The front of a milling machine's guard keeps chips and coolant in and carries a pair of doors; it stays open above for a hoist. Origin: the doors' middle, the outer face, the tray rim's top.

- Tray rim: M5 threads 14 in, at ±280 and ±840.
- Corner posts, 623 high: faces at ±925, M5 threads 14 in, at heights 78, 308 and 558 right, 62, 292 and 542 left.
- Doors: together ±453, from 101 to 529, lower outer corners cut 96. Hinge screws M5 at ±466.5, heights 251 and 477, each ±12.5.
- Door sensors, on the sill behind the doors' lower edges: 18 deep, centred 29 in, M4 screws at ±67 and ±103.
- Support plates behind the opening's sides, from ±457 outward, with 7 mm slots 14 in at 230 and 490; they take 300 N at the top edge.
- 120 a year; we have no press dies, and our tumbler takes only small blanks.

One sheet of 2 mm DC01, laser-cut and folded on standard tools, then powder-coated, makes the whole front without seams. It is 1,850 x 623, too large for a tumbler, so its edges are brushed by hand.

A 25 mm flange runs round the outside and takes the screws to rim and posts. The opening leaves 2 mm round the doors. Its sill is 45 deep, because the sensors reach 38 in. The slanted corners stay without a flange.

The opening is free above, so its sides can't carry 300 N by themselves. Flush M5 studs in their flanges join them to the support plates and leave the door side smooth. Hinges and sensors screw into clinch nuts, as 2 mm is too thin for threads. The top drops from 623 at the posts to 529 at the doors.

The model, in CadQuery:

```python
"""Front wall."""

import math
import cadquery as cq

BACK = (0, 1, 0)
FRONT = (0, -1, 0)


def pm(size, about=0):
    return about - size, about + size


def row(count, pitch, about=0):
    return [about + (k - (count - 1) / 2) * pitch for k in range(count)]


CLEAR = {3: 3.4, 4: 4.5, 5: 5.5, 6: 6.6, 8: 9, 10: 11, 12: 13.5, 16: 17.5}
CLINCH = {4: 5.4, 5: 6.4}                # holes for self-clinching nuts
SHEET = 2
GUARD_HALF = 950
POST = 25
RETURN = 25
BOLT_IN = 14
LOW = 529
HIGH = 623
FRONT_NOTCH = (641, 733)
FRONT_FOOT_XS = row(4, 560)
POST_BOLT_ZS = (70, 300, 550)
SILL = 99
SILL_DEEP = 45
DOOR_HALF = 455
DOOR_CUT = 97
DOOR_GAP = 2
HINGE_X = DOOR_HALF - DOOR_GAP / 2
HINGE_ZS = (251, 477)
HINGE_HOLE = 12.5
CATCH_X = 85
CATCH_Y = 29
CATCH_PITCH = 36
BRACE_STUD_ZS = (230, 490)


def drill(plane, origin, points, d, depth):
    """Cutters for round holes, from a plane along its normal."""
    return cq.Workplane(plane, origin=origin).pushPoints(points).circle(d / 2).extrude(depth)


def oblong(plane, x0, x1, y0, y1, length):
    return cq.Workplane(plane).moveTo(x0, y0).rect(x1 - x0, y1 - y0, centered=False).extrude(length)


def flange(a, b, out, up, depth, t=SHEET):
    """A square flange on the edge a to b of a sheet's outer face: it runs on toward out and turns to up."""
    c = math.sqrt(0.5)
    return (
        cq.Workplane(cq.Plane(a, out, out.cross(cq.Vector(*up))))
        .moveTo(0, 0)
        .threePointArc((2 * t * c, 2 * t * (1 - c)), (2 * t, 2 * t))
        .lineTo(2 * t, depth)
        .lineTo(t, depth)
        .lineTo(t, 2 * t)
        .threePointArc((t * c, t * (2 - c)), (0, t))
        .close()
        .extrude((b - a).Length)
    )


def pan(points, depths, t=SHEET):
    """A panel facing -y from its (x, z) corners, anticlockwise, with a flange of the given depth behind each edge."""
    corners = [cq.Vector(x, 0, z) for x, z in points]
    ways = [(b - a).normalized() for a, b in zip(corners, corners[1:] + corners[:1])]
    body = cq.Workplane("XZ").polyline(points).close().extrude(-t)
    spans = []
    for k, (a, way, depth) in enumerate(zip(corners, ways, depths)):
        if not depth:
            continue
        b, inward, ends = corners[(k + 1) % len(corners)], way.cross(cq.Vector(*BACK)), []
        for other, sense in ((k - 1, 1), ((k + 1) % len(corners), -1)):
            turn = math.atan2(-sense * ways[other].cross(way).y, ways[other].dot(way))
            if turn > 0:    # outside corner: the bend zone runs out, and neighbouring flanges stop short of each other
                if depths[other]:
                    s = 2 * t * math.tan(turn / 2) + 0.5
                else:
                    s = max(-2 * t / math.tan(turn), 0) + 2 * t * (turn < 1.5)
                ends.append((s, -2 * t * (turn < 1.6) - 0.01))
            else:           # inside corner: the flange stops short, beside a relief
                short = max(depth, depths[other]) * math.tan(-turn / 2) + t if depths[other] else t
                ends.append((short + t, short))
        (s0, n0), (s1, n1) = ends
        long = (b - a).Length
        along = cq.Plane(a, way, FRONT)
        body = body.cut(oblong(along, n0, long - n1, -1, 2 * t, -t))
        for s, n in ((s0, n0), (long - s1, long - n1)):
            if 0 < n < long:
                body = body.cut(oblong(along, min(s, n), max(s, n), 0, 3 * t, -t))
        spans.append((a + way * s0 + inward * (2 * t), b - way * s1 + inward * (2 * t), inward * -1, depth))
    for a, b, out, depth in spans:
        body = body.union(flange(a, b, out, BACK, depth, t))
    return body


def doorway(mid):
    """Corners and flanges of the opening for two doors, from the right."""
    side = [(DOOR_HALF, LOW), (DOOR_HALF, SILL + DOOR_CUT), (DOOR_HALF - DOOR_CUT, SILL)]
    return [(mid + x, z) for x, z in side] + [(mid - x, z) for x, z in side[::-1]], [RETURN, 0, SILL_DEEP, 0, RETURN, RETURN]


def post_bolts(side):
    """The two walls at a post have their screws at different heights."""
    return [z + 8 * side for z in POST_BOLT_ZS]


half, (inner, outer), (way_in, depths) = GUARD_HALF - POST, FRONT_NOTCH, doorway(0)
wall = pan(
    [(-half, 0), (half, 0), (half, HIGH), (outer, HIGH), (inner, LOW), *way_in, (-inner, LOW), (-outer, HIGH), (-half, HIGH)],
    [RETURN] * 5 + depths + [RETURN] * 3,
)

wall = wall.cut(drill("XY", (0, 0, 0), [(x, BOLT_IN) for x in FRONT_FOOT_XS], CLEAR[5], SHEET))
for s in (-1, 1):
    wall = wall.cut(drill("YZ", (s * half, 0, 0), [(BOLT_IN, z) for z in post_bolts(s)], CLEAR[5], -s * SHEET))

for s in (-1, 1):
    wall = wall.cut(drill("YZ", (s * DOOR_HALF, 0, 0), [(BOLT_IN, z) for z in BRACE_STUD_ZS], 5, s * SHEET))  # for flush studs
doorway_nuts = [(x, z + dz) for x in pm(HINGE_X + HINGE_HOLE) for z in HINGE_ZS for dz in pm(HINGE_HOLE)]
wall = wall.cut(drill("XZ", (0, 0, 0), doorway_nuts, CLINCH[5], -SHEET))
sill_nuts = [(x, CATCH_Y) for mid in pm(CATCH_X) for x in pm(CATCH_PITCH / 2, mid)]
wall = wall.cut(drill("XY", (0, 0, SILL), sill_nuts, CLINCH[4], -SHEET))

result = wall
```
